Where a robot's cable bundle leaves its turning frame and starts up the swinging arm, something has to hold it upright. The frame offers a flat deck with two M8 threads, 28 mm apart in the fore-and-aft direction. Measured from the point midway between them, the bundle's clamp must be fastened 100 mm up and 36 mm to the rear, by one M8 screw and nut, with its foot against a face that looks rearward. The clamp holds the bundle's middle 42 mm behind that face and 42 mm to the left of the screw. Allow for a pull of 100 N on the clamp in any direction, repeated with every stroke, in air with oil mist. 200 a year.

This is a bracket with one upright face and one flat foot, so a single strip of S235, laser-cut and bent once, does the job at 200 a year without a tool. It is 5 mm thick, and painted against the oil mist.

The strip is 38 mm wide. The pull of 100 N acts at the bundle's middle, 100 mm up and 42 mm behind the upright, so at its worst slant it has a lever of √(100² + 42²) = 108 mm. It bends the strip across its thin side: 10,800 N mm on a section modulus of 38 × 5² / 6 = 158 mm³ gives 68 MPa. The rear screw's hole is 64 mm ahead of the bundle's middle, so the lever there is √(100² + 64²) = 119 mm; 29 mm of the strip are left, which see about 98 MPa. Both are under the steel's 235 MPa yield, but that does not cover the repeated load: the hole's edge raises the stress about 1.7 times, to some 167 MPa, and S235 bears only about 180 MPa in bending that reverses.

That is what sets the thickness. In a 4 mm strip the section at the hole would see 154 MPa, still under yield, but the hole's edge over 250 MPa, and it would crack in time.

The foot runs forward from the upright, under both screws. They stand in line with the fore-and-aft pull, so they resist it as a pair 28 mm apart. The bend has a 5 mm inside radius, and the rear screw's head clears it by more than 5 mm. The holes are 9 mm, which gives the fitter some play. The upright goes on to 170 mm.

CAD program (FreeCAD, mm):

```python
"""Cable post."""

import math
import FreeCAD as App
import Part
from FreeCAD import Vector

CLEAR = {3: 3.4, 4: 4.5, 5: 5.5, 6: 6.6, 8: 9, 10: 11, 12: 13.5, 16: 17.5, 24: 25}
UP = Vector(0, 0, 1)
FORE = Vector(1, 0, 0)

POST_SCREWS = (-14, 14)
POST_T = 5  # set by the repeated load at the rear screw's hole
POST_W = 38
POST_H = 170
POST_FRONT = 26
POST_BACK = 36
POST_HOLDER_Z = 100


def outline(x, z):
    """A point of the side outline."""
    return Vector(x, -POST_W / 2, z)


def bend(r):
    """A quarter arc about the bend's centre, from the foot to the upright."""
    x, z = 2 * POST_T - POST_BACK, 2 * POST_T
    share = r * math.sqrt(0.5)
    return Part.Arc(outline(x, z - r), outline(x - share, z - share), outline(x - r, z)).toShape()


outer = bend(2 * POST_T)
inner = bend(POST_T)
outer_foot, outer_back = outline(2 * POST_T - POST_BACK, 0), outline(-POST_BACK, 2 * POST_T)
inner_foot, inner_back = outline(2 * POST_T - POST_BACK, POST_T), outline(POST_T - POST_BACK, 2 * POST_T)

upright = Part.makePolygon([outer_back, outline(-POST_BACK, POST_H), outline(POST_T - POST_BACK, POST_H), inner_back])
foot = Part.makePolygon([inner_foot, outline(POST_FRONT, POST_T), outline(POST_FRONT, 0), outer_foot])
profile = Part.Wire([outer] + upright.Edges + [inner] + foot.Edges)
post = Part.Face(profile).extrude(Vector(0, POST_W, 0))

holes = [Part.makeCylinder(CLEAR[8] / 2, POST_T + 2, Vector(x, 0, -1), UP) for x in POST_SCREWS]
holes.append(Part.makeCylinder(CLEAR[8] / 2, POST_T + 2, Vector(-POST_BACK - 1, 0, POST_HOLDER_Z), FORE))

result = post.cut(holes)
Part.show(result)
```
